An electrical backplate of up to 25 kg stands on its own foot in a control cabinet, and its top needs something to be screwed to. That is this part.

Measure from the middle of the cabinet's width and from the undersides of two top rails. These are 60 mm square, run front to rear, and have their inner faces 345 mm apart. The part is welded under them. The backplate's rear face touches it along a vertical plane; two M5 screws come from the front, 120 mm left and right of the middle and 30 mm below the rails. Fitters pulling on cables may tug the plate forward with 300 N. The frame is coated after welding. Quantity: 12 a year.

The foot carries the weight, so this part only has to keep the plate upright. A tug of 300 N over 345 mm gives 300 × 345 / 4 = 26 N m, about 2 MPa in 60 x 60 x 3 tube. A lighter section would do, but S235 tube of this size is simple to weld to rails of the same width, and its 60 mm height puts the screws on its middle line.

At 445 mm it reaches 50 mm under each rail, so it can be welded along the lap and needs no fitted ends.

The front wall has two countersunk holes for M5 rivet nuts. They are set after coating, so the threads stay clean and the heads lie flush behind the plate. Sawing and two drilled holes in a jig finish the piece.

CAD program (build123d, mm):

```python
"""Plate bearer. The origin is the middle of the tube: the rails' undersides lie on z = 30, the backplate's rear face on y = -30."""

from build123d import *

RIVET_HOLE = {4: 6.1, 5: 7.1}
RIVET_HEAD = {4: 9, 5: 10}
TUBE, TUBE_WALL, TUBE_R = 60, 3, 4
HALF = TUBE / 2
SCREW_ROW = 16
COLUMN_SCREWS = (-120, 120)
PLATE_BEARER = 445
CUT = Mode.SUBTRACT


def seat(point, out):
    """A place on a face, with z out of the face."""
    return Plane(point, z_dir=out).location


def disc(d, z0, z1, mode=Mode.ADD):
    with Locations((0, 0, (z0 + z1) / 2)):
        Cylinder(d / 2, abs(z1 - z0), mode=mode)


def bore(d, depth):
    disc(d, -depth, 0, CUT)


def sunk_bore(d, head, depth):
    bore(d, depth)
    Cone(d / 2, head / 2, (head - d) / 2, align=(Align.CENTER, Align.CENTER, Align.MAX), mode=CUT)


def rivet_hole(d, depth):
    sunk_bore(RIVET_HOLE[d], RIVET_HEAD[d], depth)


def tube(plane, start, end, holes, wide=TUBE, high=TUBE, radius=TUBE_R, wall=TUBE_WALL):
    """A hollow section along the plane's z, with (size, places) holes through one wall; sizes 4 and 5 take a rivet nut of that thread."""
    with BuildPart() as piece:
        with BuildSketch(plane.offset(start)):
            RectangleRounded(wide, high, radius)
            RectangleRounded(wide - 2 * wall, high - 2 * wall, radius - wall, mode=CUT)
        extrude(amount=end - start)
        for d, places in holes:
            with Locations(*places):
                (rivet_hole if d in RIVET_HOLE else bore)(d, wall + 1)
    return piece.part


def rail(length, *holes, **section):
    return tube(Plane.YZ, -length / 2, length / 2, holes, **section)


def side_row(xs, side, row):
    return [seat((x, side * HALF, row * SCREW_ROW), (0, side, 0)) for x in xs]


result = rail(PLATE_BEARER, (5, side_row(COLUMN_SCREWS, -1, 0)))
```
